Half of a wagon's loose floor pad: a stiff sheet that keeps cargo from pushing the bin's cloth down between four diagonal support rods. From the bin's centre, x along it and y across, this half of the bin ends at x 417 and y ±231, with corners cut off where x + |y| reaches 588. Two of the rods lie under this half, from x 30, y ±29 to x 372, y ±200. A lifting strap on the floor reaches x 72 and is 25 mm wide. The other half meets this one at x 0 under a common cloth cover, which is also the hinge, and the two must fold flat with their undersides together. The cover's cloth is 1 mm thick, is hemmed 25 mm under both long edges and is sewn to both halves. Half the 80 kg payload, about 400 N, may rest on it. It gets wet and muddy, and 40,000 are needed a year.

The rods carry the load; the panel only bridges the cloth between them. A 2 mm polypropylene sheet, at about 0.32 kg, is too weak for that. Near the bin's end the rods are 400 mm apart, and 400 N over the panel's 0.174 m² is 0.0023 N/mm². With E at 1,400 MPa, 5qL⁴/(384EI) gives some 820 mm of sag, more than the span itself, so the cloth would carry nearly all of even a spread load. So the sheet is 2 mm aluminium 5052-H32 with deburred edges. That is fifty times as stiff: it sags about 16 mm, at 69 MPa, and weighs about 0.93 kg. It will still sag under a hard point load until the cloth helps, which I accept. Aluminium also stands water and mud. Its corners are rounded to 3 mm, as sharp ones would wear the cloth and scratch a hand that reaches for the strap.

The shape is flat, so a blanking die in a press cuts it in one stroke with no mould. A needle goes through polypropylene but not through aluminium. So the die also cuts a slot over each hem, 30 mm long and 8 mm wide, with its middle at x 180 and 12 mm from the long edge, and the cover is sewn to its own hem through it. I ask the cover's designer for a 20 mm tack in each slot, which keeps the needle 5 mm clear of the slot's ends.

The outline stays 8 mm inside the bin's walls, corners included, so that the pad drops in and lifts out easily. Its inner edge lies 4 mm short of the centre line. The two halves then leave an 8 mm strip of cloth as the hinge. Underside to underside, two 2 mm sheets with two 1 mm hems between them are 6 mm thick, and the cloth's own thickness takes 1.6 mm more round the two edges. That makes 7.6 mm; a 4 mm strip would be 3.6 mm too narrow, and the pad would not fold flat. The hems lie on the inside of the fold and would bunch there, so I ask the cover's designer to cut them away over the 8 mm strip.

A notch to x 75, 45 mm wide, leaves the lifting strap free by 3 mm at its end and 10 mm on each side.

The part in FreeCAD (millimetres):

```python
"""Pad panel."""

import math
import FreeCAD as App
import Part
from FreeCAD import Vector

SPAN = 372  # between the end pivots of one cross of the wagon's scissor frame, unfolded
LUG_REACH = 35  # from such a pivot to the axis of the upright that carries the bin's corner
RISER_X, RISER_Y = SPAN + LUG_REACH, SPAN / 2 + LUG_REACH
BIN_X = RISER_X + 10
BIN_Y = RISER_Y + 10
BIN_CORNER = 588
PAD_T, PAD_INSET, PAD_WINDOW = 2, 8, (150, 45)  # of aluminium 5052-H32, as polypropylene is too weak between the rods
PAD_EDGE, PAD_CORNER = 4, 3  # from the centre line, so that the cloth between the halves goes round them when folded; radius that spares cloth and hands
HEM_SLOT = (180, 12, 30, 8)  # x of its middle, distance from the long edge, length, width


def rect(x0, x1, y0, y1, r):
    """Corners of a rectangle. A corner is (x, y, radius); outlines run anticlockwise."""
    return [(x0, y0, r), (x1, y0, r), (x1, y1, r), (x0, y1, r)]


def outline(corners, z=0):
    """The face of an outline at height z."""
    points = [Vector(x, y, z) for x, y, _ in corners]
    ends = []
    for k, p in enumerate(points):
        r = corners[k][2]
        back = (points[k - 1] - p).normalize()
        on = (points[(k + 1) % len(points)] - p).normalize()
        half = back.getAngle(on) / 2
        reach = r / math.tan(half)
        middle = p + (back + on).normalize() * (r / math.sin(half) - r)
        ends.append((p + back * reach, middle, p + on * reach))
    edges = []
    for (a, m, b), (c, _, _) in zip(ends, ends[1:] + ends[:1]):
        edges.append(Part.Arc(a, m, b).toShape())
        edges.append(Part.LineSegment(b, c).toShape())
    return Part.Face(Part.Wire(edges))


def slab(corners, z0, z1):
    return outline(corners, z0).extrude(Vector(0, 0, z1 - z0))


def bin_plan(by):
    """The right half of the bin's floor, that far inside its walls, from the bottom up."""
    x, y = BIN_X - by, BIN_Y - by
    corner = BIN_CORNER - by * math.sqrt(2)
    return [(corner - y, -y), (x, x - corner), (x, corner - x), (corner - y, y)]


PAD_PLAN = bin_plan(PAD_INSET)
PAD_SIDE = PAD_PLAN[3][1]
PAD_PANEL = [
    (PAD_EDGE, -PAD_SIDE, PAD_CORNER),
    *[(x, y, PAD_CORNER) for x, y in PAD_PLAN],
    (PAD_EDGE, PAD_SIDE, PAD_CORNER),
    (PAD_EDGE, PAD_WINDOW[1] / 2, PAD_CORNER),
    (PAD_WINDOW[0] / 2, PAD_WINDOW[1] / 2, 8),
    (PAD_WINDOW[0] / 2, -PAD_WINDOW[1] / 2, 8),
    (PAD_EDGE, -PAD_WINDOW[1] / 2, PAD_CORNER),
]

panel = slab(PAD_PANEL, 0, PAD_T)
middle, edge, long, wide = HEM_SLOT
for y in (edge - PAD_SIDE, PAD_SIDE - edge):  # the cover is sewn to its hems through these
    panel = panel.cut(slab(rect(middle - long / 2, middle + long / 2, y - wide / 2, y + wide / 2, PAD_CORNER), 0, PAD_T))

result = panel
Part.show(result)
```
